In a landing-gear retract, a turning screw has to move a forked arm. This piece is the link between them, one per unit, 1,500 a year.
- Steel screw, M3 × 0.5, square through the middle of the piece. It pulls or pushes 159 N in motion and up to 500 N at the end stops.
- Forked arm: two cheeks 3.95 mm thick with a 4.4 mm gap between them, each with a slot 5.2 mm wide.
- Outside the cheeks, two fixed plates 3 mm thick, inner faces 12.8 mm apart, with guide slots 5.2 mm wide. The piece slides 19.1 mm along the screw.
- In a landing the cheeks push 785 N into the plates through this piece, at 45° to the screw.
- Up to 1 mm is free outside each plate.
- Greased, open to dust.

Brass suits both contacts, the steel thread and the anodised slots, so the pin is its own nut and slides without rollers. It is turned from bar, then cross-drilled and tapped in a jig.

The journals are 5.14 mm for 0.06 mm of play. A length of 19.6 mm carries them 0.4 mm past the plates, so the slots bear over their full thickness.

The weak section is the tapped hole. Each end carries 393 N at 3.8 mm, which is 1.5 N·m of bending. In a plain 5.14 mm pin the hole would leave 1.07 mm a side. A 6.4 mm hub leaves 1.7 mm and brings the stress to about 150 MPa. The end stops are harsher: 250 N at 7.9 mm makes 2.0 N·m, or about 240 MPa, which has to be tested. The hub also gives the thread more than 12 turns. The hub is 4 mm wide, so it centres the pin in the fork's gap.

CAD program (OpenSCAD, mm):

```openscad
// Cross pin. The lead screw's nut. Origin: the middle of its thread.

$fn = 96;

EDGE = 0.2;  // edge break
LEAD_IN = 0.3;
SLOT_W = 5.2;
FORK_GAP = 4.4;
PIN_D = SLOT_W - 0.06;
PIN_L = 19.6;
HUB_D = 6.4;
HUB_W = FORK_GAP - 0.4;  // carries the thread and centres the pin in the fork
LEAD_D = 3;

// A round piece about z, from the (diameter, z) pairs of its half section.
module turned(profile) {
    rotate_extrude()
        polygon([for (p = profile) [p[0] / 2, p[1]]]);
}

// One half, from its end to the hub.
pin_profile = [
    [PIN_D - 2 * LEAD_IN, PIN_L / 2],
    [PIN_D, PIN_L / 2 - LEAD_IN],
    [PIN_D, HUB_W / 2],
    [HUB_D - 2 * EDGE, HUB_W / 2],
    [HUB_D, HUB_W / 2 - EDGE]
];

// The other half, from the hub to its end.
lower_profile = [
    for (i = [len(pin_profile) - 1 : -1 : 0])
        [pin_profile[i][0], -pin_profile[i][1]]
];

difference() {
    turned(concat([[0, PIN_L / 2]], pin_profile, lower_profile, [[0, -PIN_L / 2]]));
    rotate([0, 90, 0])
        cylinder(d = LEAD_D, h = 2 * HUB_D, center = true);
}
```
